Design the upper housing of a robot vacuum cleaner, 20,000 a year. It closes the machine from above and carries its 44 N when someone lifts it by the rim, in rooms at 5 to 35 °C. Measured from the floor under the middle, with y forward, ten screw towers of the chassis end at z 58, at (±30, 143), (±82, 121), (±56, 56), (±139, −48) and (±126.5, −73); the chassis's front wall ends at z 43 with a radius of 158, its rear rim at z 22 with 162.5; a glass disc 295 across and 3 thick, on 0.5 mm tape, finishes at z 76; a turret foot 76 across stands at (0, 23), and two 16 mm buttons at (±12.5, 95). At the rear a bin 230 wide slides out below z 67, its latch rising to z 69.5 at y −158, and two panels 42 wide and up to z 66 fill the wall 65.5° either side of the rear. In front a bumper gives way by 4 mm, and its lip rides on a step of the housing at z 69.5. The chassis's walls beside the bin end at z 62, and two catches 11 wide stand out from the bin's front at x ±77. The buttons' board hangs from the housing by screws at (±27, 95), its top at z 63, and a spring 11 across at (0, −27) stands between the housing and the roller's carrier, which it presses down with 2 N.

The shell is one PC-ABS injection moulding, since it has to join deck, rear wall and many bosses and ribs at 20,000 a year. The walls are 2.5 mm, but only 1.4 mm where the rear rim rises from the deck, at a radius of 150. Lifted there by a hand 80 mm wide, 44 N on a lever of 11 mm bend this neck with 19 MPa, against about 50 at which PC-ABS yields. The deck is 3.5 mm under the buttons and 3 under the glass, where a 0.5 mm recess makes room for the tape.

Bosses with 2.3 mm pilots hang from the deck to the ten towers. Shared evenly, lifting puts 4.4 N on each screw. Eight ribs over the bin end at z 67.3, level with the upper edge of its opening. That edge clears the bin's rear wall by 0.3 mm, and the inner four ribs clear its lid, at z 66.6, by 0.7 mm. Behind the latch a bar 26 mm wide reaches down to z 67.3 too and holds the bin in.

A ledge 2 mm thick under the turret's opening lets the turret stand on the shell and be screwed from below. The openings for bin and panels run out at the wall's foot, so the two mould halves form them on a stepped parting, without slides. Walls lean by 0.6° for release.

The part in FreeCAD (millimetres):

```python
"""Top shell."""

import math
import FreeCAD as App
import Part
from FreeCAD import Vector

DRAFT = 0.6  # degrees
SKIN = 2.5
THIN = 2
GAP = 0.3  # between mouldings that only pass each other
BOSS = 6
PILOT = 2.3
SMALL_BOSS, SMALL_PILOT, SMALL_CLEAR = 4.4, 1.7, 2.5  # for the 2.2 screw
SIDES = (1, -1)  # right, left
BODY_R = 162.5
LID_R = 147.5
INNER_R = 158
TOP, DECK, CEILING = 76, 73, 69.5  # lid, the shell under it, and that shell's underside
TAPE_T = 0.5
UNDER = 17.5
RIM = 22
SPLIT, STEP = 43, 69.5  # joint of the wall behind the bumper, and the step under its lip
SHOULDER = -18  # the rear wall starts here
RIM_R, RIM_TOP, RIM_EDGE = 150.5, 75.5, 71.5
TOWER_TOP = 58
TOWERS = [(s * x, y) for x, y in ((30, 143), (82, 121), (56, 56), (139, -48), (126.5, -73)) for s in SIDES]
LIDAR = (0, 23)
BEAD_D = 76
CAP_LEDGE = (65, 82)  # diameters of the shell's ledge that the cap stands on
CAP_POSTS = (30, 150, 270)
POST_R = 33
ISLAND_Y = 95
ISLAND_L = 52
ISLAND_W = 26
BUTTON_D = 16
BUTTONS = [(s * 12.5, ISLAND_Y) for s in SIDES]
KEY_BOARD_TOP = 63
KEY_SCREWS = [(s * 27, ISLAND_Y) for s in SIDES]
PANEL_ANGLE = 65.5
PANEL_W = 42
PANEL_TOP = 66
DECK_SPRING, DECK_SPRING_D = (0, -27), 11  # this spring presses the roller's carrier down with 2 N
BOARD_Y = (68, 131)
BIN_TOP = 67
BAY_X, BAY_FRONT, BAY_TOP = 116.6, -42, 62
LATCH_FACE = -158.3
TONGUE_X = 11
LOOP_X = 77
LOOP_W = 11

ORIGIN, UP = Vector(0, 0, 0), Vector(0, 0, 1)


def polar(r, angle, centre=(0, 0)):
    return centre[0] + r * math.cos(math.radians(angle)), centre[1] + r * math.sin(math.radians(angle))


def lean(height, taper=DRAFT):
    """How far a drafted face leans over that height."""
    return height * math.tan(math.radians(taper))


CAP_SCREWS = [polar(POST_R + 2.5, a, LIDAR) for a in CAP_POSTS]
FAR = 200  # beyond the body


def rect(x0, x1, y0, y1):
    x0, x1 = sorted((x0, x1))
    y0, y1 = sorted((y0, y1))
    return [(x0, y0), (x1, y0), (x1, y1), (x0, y1)]


def sector(first, last):
    return [(0, 0), polar(2 * FAR, first), polar(2 * FAR, last)]


def closed(points):
    return Part.makePolygon([*points, points[0]])


def prism(outline, start, end, taper=DRAFT):
    """The convex outline, listed anticlockwise, drawn from start to end, its sides leaning in by the draft."""
    base = [Vector(x, y, start) for x, y in outline]
    inset, tip = lean(abs(end - start), taper), []
    for a, b, c in zip(base[-1:] + base[:-1], base, base[1:] + base[:1]):
        n1 = UP.cross((b - a).normalize())
        n2 = UP.cross((c - b).normalize())
        p = b + (n1 + n2) * (inset / (1 + n1.dot(n2)))
        tip.append(Vector(p.x, p.y, end))
    return Part.makeLoft([closed(base), closed(tip)], True, True)


def post(d, centre, start, end, taper=DRAFT):
    """A disc drawn from start to end, its side leaning in by the draft, or out if that is negative."""
    height, base, way = abs(end - start), Vector(centre[0], centre[1], start), Vector(0, 0, end - start)
    if taper:
        return Part.makeCone(d / 2, d / 2 - lean(height, taper), height, base, way)
    return Part.makeCylinder(d / 2, height, base, way)


def ring(d, bore, centre, start, end, taper=DRAFT):
    return post(d, centre, start, end, taper).cut(post(bore, centre, start, end, -taper))


def turned(profile, first=0):
    """The profile (r, z) revolved about the upright axis, starting at that angle."""
    section = Part.Face(closed([Vector(r, 0, z) for r, z in profile]))
    return section.revolve(ORIGIN, UP, 360).rotated(ORIGIN, UP, first)


def behind(y):
    """All that lies behind y, leaning back toward the top."""
    return prism(rect(-FAR, FAR, -FAR, y), -1, TOP)


def skirt_r(z):
    """Outside radius of the rear wall at that height."""
    return BODY_R - lean(z - RIM)


def panel(grow=0):
    half, top = PANEL_W / 2 + grow, PANEL_TOP + grow
    foot_half = half + lean(PANEL_TOP - RIM)
    outline = [(-foot_half, RIM), (foot_half, RIM), (half, top), (-half, top)]
    solid = Part.Face(closed([Vector(x, -FAR, z) for x, z in outline])).extrude(Vector(0, FAR - INNER_R + 2, 0))
    corners = [e for e in solid.Edges if e.BoundBox.YLength > 1 and e.CenterOfMass.z > top - 1]
    return solid.makeFillet(3 + grow, corners)


def island(taper):
    """The raised island round the buttons, widening from the deck down to the tape."""
    x, z = ISLAND_L / 2 - ISLAND_W / 2, DECK - TAPE_T
    r = ISLAND_W / 2
    wide = r + lean(TAPE_T, taper)
    section = [(-wide, z), (wide, z), (r, DECK), (-r, DECK)]
    middle = Part.Face(closed([Vector(-x, ISLAND_Y + y, h) for y, h in section])).extrude(Vector(2 * x, 0, 0))
    ends = []
    for s in SIDES:
        centre = Vector(s * x, ISLAND_Y, z)
        ends.append(Part.makeCone(wide, r, TAPE_T, centre, UP, 180).rotated(centre, UP, -90 * s))
    return middle.multiFuse(ends).removeSplitter()


foot, front = RIM + GAP, INNER_R - lean(SPLIT - UNDER)
rear_body = turned([(0, foot), (skirt_r(foot), foot), (skirt_r(RIM_EDGE), RIM_EDGE), (BODY_R - 1.5, RIM_EDGE + 0.8), (RIM_R + 1.5, RIM_TOP), (RIM_R, RIM_TOP), (RIM_R - 0.5, DECK), (0, DECK)]).common(behind(SHOULDER))
front_body = turned([(0, SPLIT), (front, SPLIT), (front - lean(STEP - SPLIT), STEP), (LID_R + 0.1, STEP), (LID_R, DECK), (0, DECK)], -90)
shell = rear_body.fuse(front_body).removeSplitter()
rear_room = turned([(0, foot), (skirt_r(foot) - SKIN, foot), (skirt_r(STEP) - SKIN, STEP), (RIM_R + 1.5, DECK - 0.3), (LID_R, CEILING), (0, CEILING)]).common(behind(SHOULDER - SKIN))
front_room = turned([(0, foot), (front - SKIN + lean(SPLIT - foot), foot), (front - SKIN - lean(STEP - SKIN - SPLIT), STEP - SKIN), (LID_R - SKIN, STEP - SKIN), (LID_R - SKIN, CEILING), (0, CEILING)], -90)
shell = shell.cut(rear_room).cut(front_room).removeSplitter()

# bin bay: opening, upper walls, guide ribs and the latch's catch
shell = shell.cut(prism(rect(-BAY_X - 0.5, BAY_X + 0.5, -FAR, -100), foot, BIN_TOP + GAP))
bay_limit = post(2 * LID_R + 20, (0, 0), DECK - 0.5, BAY_TOP)
walls = [prism(rect(s * (BAY_X + 0.3), s * (BAY_X + 2.3), -104, BAY_FRONT), DECK - 0.5, BAY_TOP).common(bay_limit) for s in SIDES]
loop = LOOP_W / 2 + 1
for x0, x1 in ((-96, -LOOP_X - loop), (-LOOP_X + loop, LOOP_X - loop), (LOOP_X + loop, 96)):
    walls.append(prism(rect(x0, x1, BAY_FRONT, BAY_FRONT + 2), CEILING, 51))
shell = shell.multiFuse(walls).removeSplitter()

rib_limit = post(2 * LID_R, (0, 0), CEILING, BIN_TOP + GAP, 0)
ribs = [prism(rect(s * (x - 0.9), s * (x + 0.9), BAY_FRONT + 1, -FAR), CEILING, BIN_TOP + GAP, 0).common(rib_limit) for s in SIDES for x in (38, 62, 86, 110)]
ribs.append(prism(rect(-TONGUE_X - 2, TONGUE_X + 2, LATCH_FACE - 0.1, -BODY_R + 2), RIM_EDGE, BIN_TOP + GAP))
ribs += [prism(rect(62, LID_R - 1.5, -0.9, 0.9), CEILING, BIN_TOP + GAP, 0).rotated(ORIGIN, UP, a) for a in (48, 62, 118, 132)]
shell = shell.multiFuse(ribs).removeSplitter()

arcs = []
for r, half in ((120, 38), (136, 44)):
    hoop = ring(2 * r + THIN, 2 * r - THIN, (0, 0), CEILING, KEY_BOARD_TOP + 0.5)
    arcs.append(hoop.common(prism(sector(90 - half, 90 + half), CEILING, KEY_BOARD_TOP + 0.5)))
shell = shell.multiFuse(arcs).removeSplitter()
shell = shell.cut([panel(GAP).rotated(ORIGIN, UP, s * PANEL_ANGLE) for s in SIDES])

# bosses and holes
bosses, pilots = [], []
boss_limit = post(2 * LID_R - 2, (0, 0), CEILING, STEP - 0.2, 0)
for x, y in TOWERS:
    if math.hypot(x, y) < 100:
        bosses.append(post(BOSS + 0.2, (x, y), CEILING, TOWER_TOP))
    elif y < 0:
        bosses.append(post(BOSS + 0.2, (x, y), DECK - 0.2, TOWER_TOP))
    else:
        bosses.append(post(BOSS + 0.2, (x, y), STEP - 0.2, TOWER_TOP))
        bosses.append(post(BOSS + 0.2, (x, y), CEILING, STEP - 0.2, 0).common(boss_limit))
    pilots.append(post(PILOT, (x, y), TOWER_TOP, STEP - 2 if y > BOARD_Y[0] else CEILING + 1))
shell = shell.multiFuse(bosses).removeSplitter().cut(pilots)
shell = shell.cut(post(2 * LID_R + 3, (0, 0), DECK, DECK - TAPE_T, 60).cut(island(60))).removeSplitter()  # room for the lid's tape

pegs = [ring(DECK_SPRING_D - 2.2, DECK_SPRING_D - 5.2, DECK_SPRING, CEILING, CEILING - 4)]
pegs += [post(SMALL_BOSS, p, CEILING, KEY_BOARD_TOP) for p in KEY_SCREWS]
shell = shell.multiFuse(pegs).removeSplitter()
holes = [post(SMALL_PILOT, p, KEY_BOARD_TOP, CEILING, 0) for p in KEY_SCREWS]
holes.append(post(BEAD_D + 0.9, LIDAR, CEILING, DECK))
holes += [post(BUTTON_D + 0.1, p, CEILING, DECK) for p in BUTTONS]
holes.append(post(2.5, (0, ISLAND_Y), CEILING, DECK, 0))
shell = shell.cut(holes)
shell = shell.fuse(ring(CAP_LEDGE[1], CAP_LEDGE[0], LIDAR, CEILING, CEILING - THIN, 0)).removeSplitter()
shell = shell.cut([post(SMALL_CLEAR, p, CEILING - THIN, CEILING, 0) for p in CAP_SCREWS])

result = shell.removeSplitter()
Part.show(result)
```
